Bare wet feet stand on this, with up to 1,000 N, while a standing aid lifts its user. It covers the flat top of a moulded ABS footplate.

Datum: the machine's centre line, y toward the heel.

- The flat runs from y 222 to 524 and out to x ±210. A recess in the heel edge brings it back to y 464 in the middle, between about x ±42.
- Four countersunk M4 screws, heads 9 mm across and flush, at (±185, 262) and (±170, 478). They must stay within reach for service.
- A 6 mm hole at (0, 290) needs covering.
- Top no more than 5 mm above the deck, to keep the step low.

Soap, hosing, 0 to 40 °C. 400 a year.

Wet feet need grip, and the deck needs a surface that soap and water don't attack, so I use EPDM. A flat 3 mm sheet cut to outline and bonded down needs no mould, and adds only 3 mm to the step.

The material alone doesn't give the grip: on smooth rubber a film of soapy water lets a bare foot slide. So the sheet has a fine-ribbed top, with grooves 1 mm deep and 1.5 mm wide, every 3 mm, within the same 3 mm of thickness. They run across the machine, so the ribs stand against a foot that slides toward toe or heel, and they are open at the sheet's edges, so the water pressed out from under the foot can drain. The flat side is bonded down.

The outline follows the deck but stops short of its edges: it runs from y 232 to 518 and out to x ±203, so the rubber never has to bend over a rounded rim. In the heel recess it stops at y 458. The outer corners have radii of 20 to 42 mm, because a sharp corner is where a bonded sheet starts to peel.

Four 10 mm holes clear the 9 mm screw heads, so the screws can be undone with the rubber still in place. The 6 mm hole disappears under the sheet.

The part in FreeCAD (millimetres):

```python
"""Tread. A key reaches the footplate's screws through it."""

import math
import FreeCAD as App
import Part
from FreeCAD import Vector

RUBBER = 3
GROOVE_W, GROOVE_DEPTH, GROOVE_PITCH = 1.5, 1, 3  # of the fine-ribbed top
GROOVE_YS = [234 + GROOVE_PITCH * k for k in range(95)]
BEARER_SCREWS = [(side * x, y) for side in (1, -1) for x, y in ((185, 262), (170, 478))]
DECK_HALF = 225
DECK_REAR = 536


def chained(turns):
    """Arcs (start, middle, end) and the straights between them."""
    edges = []
    for k, (a, m, b) in enumerate(turns):
        edges.append(Part.Arc(a, m, b).toShape())
        following = turns[(k + 1) % len(turns)][0]
        edges.append(Part.LineSegment(b, following).toShape())
    return Part.Wire(edges)


def outline(*corners):
    """A face with rounded corners (x, y, radius)."""
    points, turns = [Vector(x, y, 0) for x, y, radius in corners], []
    for k, (x, y, radius) in enumerate(corners):
        p = points[k]
        back = (points[k - 1] - p).normalize()
        on = (points[(k + 1) % len(points)] - p).normalize()
        half, middle = back.getAngle(on) / 2, (back + on).normalize()
        turns.append((p + back * (radius / math.tan(half)), p + middle * (radius / math.sin(half) - radius), p + on * (radius / math.tan(half))))
    return Part.Face(chained(turns))


def both_sides(*corners):
    """The corners of the +x half, from low y to high y, and their mirror images."""
    return [*corners, *[(-c[0], *c[1:]) for c in corners[::-1] if c[0]]]


def flat_piece(shape, thickness, holes=()):
    """A piece cut from sheet: its outline, less round holes (x, y, d)."""
    piece = shape.extrude(Vector(0, 0, thickness))
    return piece.cut([Part.makeCylinder(d / 2, thickness + 2, Vector(x, y, -1)) for x, y, d in holes])


shape = outline(*both_sides((DECK_HALF - 22, 232, 25), (DECK_HALF - 24, DECK_REAR - 30, 40), (132, DECK_REAR - 18, 42), (86, DECK_REAR - 18, 20), (52, 458, 60)))

tread = flat_piece(shape, RUBBER, [(x, y, 10) for x, y in BEARER_SCREWS])
grooves = [  # they run out at the sheet's edges, to drain
    Part.makeBox(2 * DECK_HALF, GROOVE_W, 2 * GROOVE_DEPTH, Vector(-DECK_HALF, y - GROOVE_W / 2, RUBBER - GROOVE_DEPTH))
    for y in GROOVE_YS
]

result = tread.cut(grooves)
Part.show(result)
```
